A pallet shuttle's lift cranks turn outside its chassis wall and need a cover that keeps fingers out, 300 a year. From the wall's face (x, outward), mid-length (y) and the running surface (z), cranks and yokes reach x 53.9 and y ±293, wheel hubs begin at x 60.5, and the deck comes down to z 163.6 with pin heads of 68 diameter at x 33.5, y ±110, down to z 151.6. Two blocks end at x 56, with M5 threads at y ±84/±136, z 135; at the same y an outer bracket's M8 screws pass at z 91, and block screws with 13 mm heads must stay reachable at z 69 and 113. A 15 mm sleeve passes at z 86, at y 160 on one side of the shuttle and y −160 on the other; a 16 mm plug shuts the spare hole. Wheel bearing housings at y ±320, z 62.5 stand out 14.5 over z 24 to 102, and 25.5 over a diameter of 72; from there axles of 43 diameter turn, out to the hubs. The chassis floor, its top at z 12.4, runs out to x 46.5 under the cranks. The deck rises 45, and its skirt at x 120 then still hangs down to z 131.

Only 4.5 mm lies between the blocks' faces and the wheel hubs, so the guard has to be thin sheet: 1.9 mm DC01, laser-cut, with two bends and a powder coat. It lies flat on the blocks, 2.1 clear of the cranks and 2.6 clear of the hubs.

It is 594 long, which clears the yokes by 2.1 and the wheel axles by 1.5, and reaches from z 18 to 158, under the lowered deck. Below it a slot of 11 is left to the floor's edge, too narrow for a 12 mm test finger. With the deck up, 50.6 stands open over its top edge, and only the deck's skirt screens that. A hand still gets in under it, so with the deck up and off the rails the guard misses its need to keep fingers out. The lowered deck leaves no room for a higher guard, so the skirt must carry a sign that warns of crushed hands: off the rails, keep hands out from under the skirt while the lift has power. A leg at each end runs back to 1 mm from the wall and closes the ends. Below z 106 each leg stops 17 short of the wall, to clear the bearing housing's flange and screws, and 27 short around the housing's nose.

Notches 58 wide in the top edge let the pin heads down. Holes of 15 over the block screws let the guard be screwed to the blocks on the bench and the blocks to the wall afterwards. The cut edges, but for the round holes, are brushed by hand, 0.3 broken.

The model, in build123d:

```python
"""Side guard. Shuts in the cranks and yokes of one side. Lies flat: x runs along the lane (the brief's y), y up from the running surface (its z), and z outward from the blocks' faces (its x less 56), with the legs toward -z."""

from build123d import *

T_COVER = 1.9
EDGE_BREAK = 0.3  # brushed onto the cut edges of the outer sheets, which are too long to tumble
CLEAR = {3: 3.4, 4: 4.5, 5: 5.5, 6: 6.6, 8: 9, 10: 11}  # ISO 273 medium
WHEEL_D = 125
AXLE_Z = WHEEL_D / 2
GUIDE_Y = 110
BLOCK_D = 56
BLOCK_SCREW_Y = 26
BLOCK_SCREWS, BLOCK_SINK = [(s * BLOCK_SCREW_Y, z) for s in (-1, 1) for z in (34, 78)], 14
BLOCK_TOP = 147
GUARD_L = 594
GUARD_Z = (18, 158)
GUARD_STEP = (17, 106)
GUARD_NOSE = (27, 62)
GUARD_DROP = 12
GUARD_NOTCH = (58, 145)
OUTRIGGER_DROP = 56
RAIL_SENSOR_Y = 160
RAIL_LEAD_Z = 86
LEAD_SLEEVE_D = 15
SIDES = (-1, 1)


def block(x, y, z, mode=Mode.ADD):
    """A box between two values on each axis."""
    with Locations((min(x), min(y), min(z))):
        Box(abs(x[1] - x[0]), abs(y[1] - y[0]), abs(z[1] - z[0]), align=Align.MIN, mode=mode)


def flange(start, end, out, toward, t, r, height):
    """A flange bent through 90 degrees. The bend begins on the outer face between start and end, runs on along out and turns toward."""
    start, end, big = Vector(start), Vector(end), r + t
    with BuildSketch(Plane(start, x_dir=out, z_dir=Vector(out).cross(Vector(toward)))) as section:
        with BuildLine():
            RadiusArc((0, 0), (big, big), -big)
            Polyline((big, big), (big, height), (r, height), (r, big))
            RadiusArc((r, big), (0, t), r)
            Line((0, t), (0, 0))
        make_face()
    extrude(section.sketch, amount=(end - start).length, dir=(end - start).normalized())


def break_edges(sheet, t, size, spared=lambda middle: False):
    """Chamfers the outline and the windows of a sheet piece on both faces, but for the edges that are spared. Size 0 leaves it as it is cut."""
    if not size:
        return
    normals = {}
    for face in sheet.faces():
        for edge in face.edges().filter_by(lambda e: not e.is_closed and abs(e.length - t) > 0.001):
            normals.setdefault(edge, []).append(face.normal_at(edge @ 0.5))
    chamfer([edge for edge, (a, b) in normals.items() if a.dot(b) < 0.5 and not spared(edge @ 0.5)], size)


LEAD_HOLES = [(e * RAIL_SENSOR_Y, RAIL_LEAD_Z) for e in SIDES]  # two, so that a piece serves either side
GUARD_SCREWS, OUTRIGGER_SCREWS = [[(e * GUIDE_Y + s * BLOCK_SCREW_Y, BLOCK_TOP - drop) for e in SIDES for s in SIDES] for drop in (GUARD_DROP, OUTRIGGER_DROP)]
edge = EDGE_BREAK

t, (low, high), (step, step_top), (nose, nose_h) = T_COVER, GUARD_Z, GUARD_STEP, GUARD_NOSE
half, leg = GUARD_L / 2 - 2 * t, BLOCK_D - 1
block_screws = [(e * GUIDE_Y + y, BLOCK_TOP - z) for e in SIDES for y, z in BLOCK_SCREWS]
with BuildPart() as guard:
    with BuildSketch():
        with Locations((0, (low + high) / 2)):
            Rectangle(2 * half, high - low)
        with Locations(*[(e * GUIDE_Y, high) for e in SIDES]):  # for the guide pins' heads
            RectangleRounded(GUARD_NOTCH[0], 2 * (high - GUARD_NOTCH[1]), 4, mode=Mode.SUBTRACT)
        for d, places in ((CLEAR[5], GUARD_SCREWS), (CLEAR[8], OUTRIGGER_SCREWS), (BLOCK_SINK + 1, block_screws), (LEAD_SLEEVE_D + 1, LEAD_HOLES)):
            with Locations(*places):
                Circle(d / 2, mode=Mode.SUBTRACT)
    extrude(amount=t)
    for e in SIDES:
        flange((e * half, low, t), (e * half, high, t), (e, 0, 0), (0, 0, -1), t, t, leg + t)
    block((-GUARD_L, GUARD_L), (low, step_top), (-leg, step - BLOCK_D), Mode.SUBTRACT)
    block((-GUARD_L, GUARD_L), (AXLE_Z - nose_h / 2, AXLE_Z + nose_h / 2), (-leg, nose - BLOCK_D), Mode.SUBTRACT)
    break_edges(guard, t, edge)

result = guard.part
```
